- The foot on which a pool cleaner slides, in six jolts a second, over plaster, tile or vinyl. All its water enters here: 4 to 6 m³/h, with debris up to 8 mm thick.
- Datum: floor under its centre; z up, mm.
- Above: a base plate at z 27 with a locating ring 111.2 across. Six clips, 16 wide, at ±30, ±98 and ±152 degrees from the front, have barbs at radius 58.4 with upper faces at z 19.9, and end at z 16.7. A key at the front is 5.6 wide and 2.8 deep.
- Round it turns a soft disc: hole 119, thickness 4.2, underside at z 9.1. It is fitted and removed from below by hand.
- A valve 43.2 across leaves downward and rearward at 45 degrees; its axis meets the centre line at z 42.
- Suction holds it down with roughly 50 N.
- Chlorinated water; a wearing part. 20,000 a year.

Sliding on plaster wears the foot and vinyl must not be scratched, so it is TPU, injection moulded in a split cavity.

It stands on eight lugs. The ports between them are 9 mm high, to pass 8 mm debris. Seven are 12 mm wide at the top; the rear one is 42 mm and arched along the valve's path, so the valve comes out with the footpad in place. The ports total about 1,250 mm², so 5 m³/h enters at 1.1 m/s.

The disc runs in a track 118 mm across and 5.2 mm high, with 0.5 mm of play a side and 1 mm in height. The lip under it is 127 mm across: the disc stretches 127/119, or 7 percent, to pass. The flange above is 136 mm across.

A bead of 120 mm over a groove of 116.4 mm gives the clips 1.6 mm of hold. The wall, 4.3 mm thick at the bead and 2.5 mm at the groove, is soft enough to give as they snap, and the base's ring backs it from inside. Wear lowers the ports, and with them the debris size.

CAD program (CadQuery, mm):

```python
"""Footpad."""

import math
import cadquery as cq

PLAY = 0.2
LEAN = 45
AXIS_Z = 42
TUBE_AXIS = cq.Plane(
    origin=(0, 0, AXIS_Z),
    xDir=(math.cos(math.radians(LEAN)), 0, -math.sin(math.radians(LEAN))),
    normal=(math.sin(math.radians(LEAN)), 0, math.cos(math.radians(LEAN))),
)
PAD_R, MOUTH_R, PAD_LUG, PAD_SOLE = 63.5, 44, 3.5, 9
TRACK_R, TRACK_TOP, PAD_FLANGE_R, PAD_FLANGE_TOP, PAD_WALL = 59, 14.2, 68, 16.5, 3.5
PAD_BEAD, PAD_BEAD_Z, PAD_GROOVE_R = 1, 20, 58.2
PAD_PORTS = {angle: 42 if angle == 180 else 12 for angle in range(0, 360, 45)}  # way and width; the valve leaves by the rear one
PORT_FLARE = 10
PAD_KEY_W, PAD_KEY_H = 6, 3
BASE_Z = 27
INLET_AT = -14
LIP_R = 21.6


def turned(corners):
    """A round piece, from the (radius, height) corners of its half section."""
    return cq.Workplane("XZ").polyline(corners).close().revolve(360, (0, 0, 0), (0, 1, 0))


def pad_ports():
    """The suction ports. The rear one is arched along the valve's path, so that the valve passes with the footpad on."""
    ports = (
        cq.Workplane(TUBE_AXIS)
        .workplane(offset=INLET_AT)
        .circle(LIP_R + PLAY)
        .extrude(-PAD_R)
        .intersect(turned([(TRACK_R - PAD_WALL - 0.2, PAD_LUG), (TRACK_R, PAD_LUG), (TRACK_R, BASE_Z), (TRACK_R - PAD_WALL + 0.1, BASE_Z)]))
    )
    for angle, width in PAD_PORTS.items():
        top = width / 2
        foot = top + PAD_SOLE * math.tan(math.radians(PORT_FLARE))
        port = (
            cq.Workplane("YZ")
            .workplane(offset=MOUTH_R - 10)
            .polyline([(-foot, 0), (foot, 0), (top, PAD_SOLE), (-top, PAD_SOLE)])
            .close()
            .extrude(PAD_R - MOUTH_R + 11)
            .rotate((0, 0, 0), (0, 0, 1), angle)
        )
        ports = ports.union(port)
    return ports


bore = TRACK_R - PAD_WALL
pad = turned([(MOUTH_R + 1, 0), (PAD_R - 4, 0), (PAD_R - 1, PAD_LUG), (PAD_R, PAD_SOLE), (TRACK_R, PAD_SOLE), (TRACK_R, TRACK_TOP),
              (PAD_FLANGE_R, TRACK_TOP + 0.2), (PAD_FLANGE_R, PAD_FLANGE_TOP - 0.2), (PAD_GROOVE_R, PAD_FLANGE_TOP), (PAD_GROOVE_R, PAD_BEAD_Z),
              (TRACK_R + PAD_BEAD, PAD_BEAD_Z), (TRACK_R + PAD_BEAD, BASE_Z - 2), (TRACK_R - 0.5, BASE_Z), (bore + 0.3, BASE_Z),
              (bore, PAD_LUG + 1.5), (bore - 1, PAD_LUG + 0.5), (MOUTH_R + 0.5, PAD_LUG), (MOUTH_R, PAD_LUG - 1)])
pad = pad.cut(pad_ports())

keyway = (
    cq.Workplane("XY")
    .workplane(offset=BASE_Z - PAD_KEY_H)
    .center(TRACK_R - 1, 0)
    .rect(3 * PAD_WALL, PAD_KEY_W)
    .extrude(PAD_KEY_H, taper=-2)
)

result = pad.cut(keyway)
```
